Link the sleeve on a window panel's free edge to the soft cuff that holds it on an upright pole.

Take the window's centre line as datum. The sleeve is a single layer of coated cloth whose side edge is 575 mm out; flat cloth is free for 50 mm in from that edge, in a band 25 mm high. The pole's axis is 600 mm out. The cuff offers a flat 10 mm wide, centred on the pole, and its face lies 5.3 mm further from the window's plane than the sleeve's face does.

In a gale the link pulls with 80 N. It is folded and rolled with the panel every day, and gets wet and frozen. Six per shelter, 9,000 a year.

Since the link is rolled up with the panel, it is a short piece of webbing, 25 mm wide to fill the band of free cloth.

Most of it lies on the sleeve. It starts 525 mm from the window's centre line and runs flat to 572, which gives about 47 mm to stitch. Coated cloth is the weaker side of the joint, so the 80 N is spread there. At the other end the webbing covers the cuff's 10 mm flat and stops at its outer edge, 605 mm out.

Between the two it steps across the 5.3 mm in a shallow S, with folds of 3 mm inside radius. The step lets both ends lie flat on their seams; a straight strip would lift at one edge and start to peel.

It is hot cut so that the ends do not fray, then sewn at both ends.

The part in CadQuery (millimetres):

```python
"""Window tab. From the lower panel's sleeve to a cuff."""

import math
import cadquery as cq

ROUND = 19
WEBBING = 25
CLOTH = 1  # for webbing, and for flame-retardant, PU-coated polyester that is really half as thick
EASE = 3
FRAME_HALF = 600
WINDOW = 1150
WINDOW_Y = 4
CINCH, CUFF_FLAT = 0.2, 10  # how far cloth is pulled into a pole; where a cuff is sewn on
CUFF_Y = ROUND / 2 - CINCH + CLOTH
PANEL_Y = WINDOW_Y + CLOTH / 2


def heading(a, b, t=CLOTH):
    """The direction of the straight between two stations of a route, in radians."""
    ra, rb = (p[2] + math.copysign(t / 2, p[2]) if len(p) > 2 else 0 for p in (a, b))
    return math.atan2(b[1] - a[1], b[0] - a[0]) - math.asin((rb - ra) / math.dist(a[:2], b[:2]))


def side_of(route, left, t=CLOTH):
    """The ends of the straights that run along a route, so far to the left of its middle."""
    def point(p, angle):
        off = left - (p[2] + math.copysign(t / 2, p[2]) if len(p) > 2 else 0)
        return p[0] - off * math.sin(angle), p[1] + off * math.cos(angle)

    return [point(p, heading(a, b, t)) for a, b in zip(route, route[1:]) for p in (a, b)]


low, high, fold = PANEL_Y + CLOTH, CUFF_Y + CLOTH / 2, EASE + CLOTH / 2
route = [(WINDOW / 2 - 2 * WEBBING, low), (WINDOW / 2 - EASE, low + fold, EASE), (FRAME_HALF - CUFF_FLAT, high - fold, -EASE), (FRAME_HALF + CUFF_FLAT / 2, high)]

upper = side_of(route, CLOTH / 2)
lower = side_of(route, -CLOTH / 2)[::-1]

result = (
    cq.Workplane("XY")
    .moveTo(*upper[0])
    .lineTo(*upper[1])
    .tangentArcPoint(upper[2], relative=False)
    .lineTo(*upper[3])
    .tangentArcPoint(upper[4], relative=False)
    .lineTo(*upper[5])
    .lineTo(*lower[0])
    .lineTo(*lower[1])
    .tangentArcPoint(lower[2], relative=False)
    .lineTo(*lower[3])
    .tangentArcPoint(lower[4], relative=False)
    .lineTo(*lower[5])
    .close()
    .extrude(WEBBING / 2, both=True)
)
```
